- This bar runs through a hollow boring spindle and pushes a clamp pusher at the nose. It turns with the spindle at 4,000 rpm and slides 42 mm.
- Datum: the end face of the piston rod, fully back. The rod is tapped M16 x 1.5 for 26 mm of engagement.
- A bronze bush fixed in the spindle, 20 mm bore, lies 61 to 86 mm ahead; beyond it the spindle's bore is 22 mm.
- The pusher's rear face lies 516 mm ahead, also tapped M16 x 1.5 for 26 mm.
- Effective length is set once at assembly, then locked by an 8 mm thin nut against the rod.
- The pusher may be trued sideways by 0.25 mm, and the bar must follow.
- Greatest push: 7.0 kN.
- Quantity: 40 a year.

A long bar that pushes can buckle, so I make it as thick as the bush allows: 19.8 mm. Taken as pinned over 516 mm, it buckles at π² x 210,000 x 7,545 / 516² = 59 kN, over eight times the load.

The 0.2 mm of play in the 20 mm bush is deliberate. A close fit would hold the bar on the spindle's axis and strain it when the pusher is trued to one side.

The rear end is threaded and relieved over 44 mm: 26 mm for the rod, 8 mm for the nut, and some length for setting. It can't be much longer, because at full stroke the plain shank starts only 1 mm behind the bush. At the front, the pusher seats on a shoulder, so its position doesn't depend on the thread.

The thread reliefs are 13.6 mm in diameter, and the rear one sees 7,000 / 145 = 48 MPa. Drawn 42CrMo4 bar is ground centreless and threaded close to the collet, which stops so slender a piece from whipping.

CAD program (build123d, mm):

```python
"""Drawbar. z = 0 at its rear end."""

from build123d import *

PISTON_OUT = 10
EDGE = 0.5  # broken edge
LEAD = 1  # lead-in
RELIEF_W, RELIEF_DEEP = 3, 1.2  # thread reliefs
PULLEY_X = -300.5
ADAPTER_L = 63
ADAPTER_X = PULLEY_X - ADAPTER_L
CYLINDER_L = 129.5
CYLINDER_X = ADAPTER_X - CYLINDER_L
COVER_SPIGOT = 10
PISTON_L = 28
PISTON_X = CYLINDER_X + COVER_SPIGOT + PISTON_OUT
ROD_L = 101
PUSHER_X = 172
DRAWBAR_D, DRAWBAR_THREAD, DRAWBAR_ENGAGED, DRAWBAR_REAR_THREAD_L = 20, 16, 26, 44
DRAWBAR_PLAY = 0.2  # in its bush: the far end must follow the pusher when the fixture is trued
ROD_END_X = PISTON_X + PISTON_L + ROD_L
DRAWBAR_X = ROD_END_X - DRAWBAR_ENGAGED
DRAWBAR_L = PUSHER_X + DRAWBAR_ENGAGED - DRAWBAR_X


def half_section(*corners):
    """Half the section of a turned piece. A corner is (diameter, z); a third value chamfers it or, if negative, rounds it."""
    with BuildSketch(Plane.XZ) as section:
        Polygon(*[(d / 2, z) for d, z, *_ in corners], align=None)
        for d, z, size in (corner for corner in corners if len(corner) == 3):
            corner = section.vertices().sort_by_distance((d / 2, z, 0))[0]
            chamfer(corner, size) if size > 0 else fillet(corner, -size)
    return section.sketch


bar, neck, shoulder = DRAWBAR_D - DRAWBAR_PLAY, DRAWBAR_THREAD - 2 * RELIEF_DEEP, DRAWBAR_L - DRAWBAR_ENGAGED
with BuildPart() as drawbar:
    revolve(half_section(
        (0, 0), (DRAWBAR_THREAD, 0, LEAD), (DRAWBAR_THREAD, DRAWBAR_REAR_THREAD_L - RELIEF_W), (neck, DRAWBAR_REAR_THREAD_L - RELIEF_W), (neck, DRAWBAR_REAR_THREAD_L),
        (bar, DRAWBAR_REAR_THREAD_L, EDGE), (bar, shoulder, EDGE), (neck, shoulder), (neck, shoulder + RELIEF_W), (DRAWBAR_THREAD, shoulder + RELIEF_W),
        (DRAWBAR_THREAD, DRAWBAR_L, LEAD), (0, DRAWBAR_L)), Axis.Z)

result = drawbar.part
```
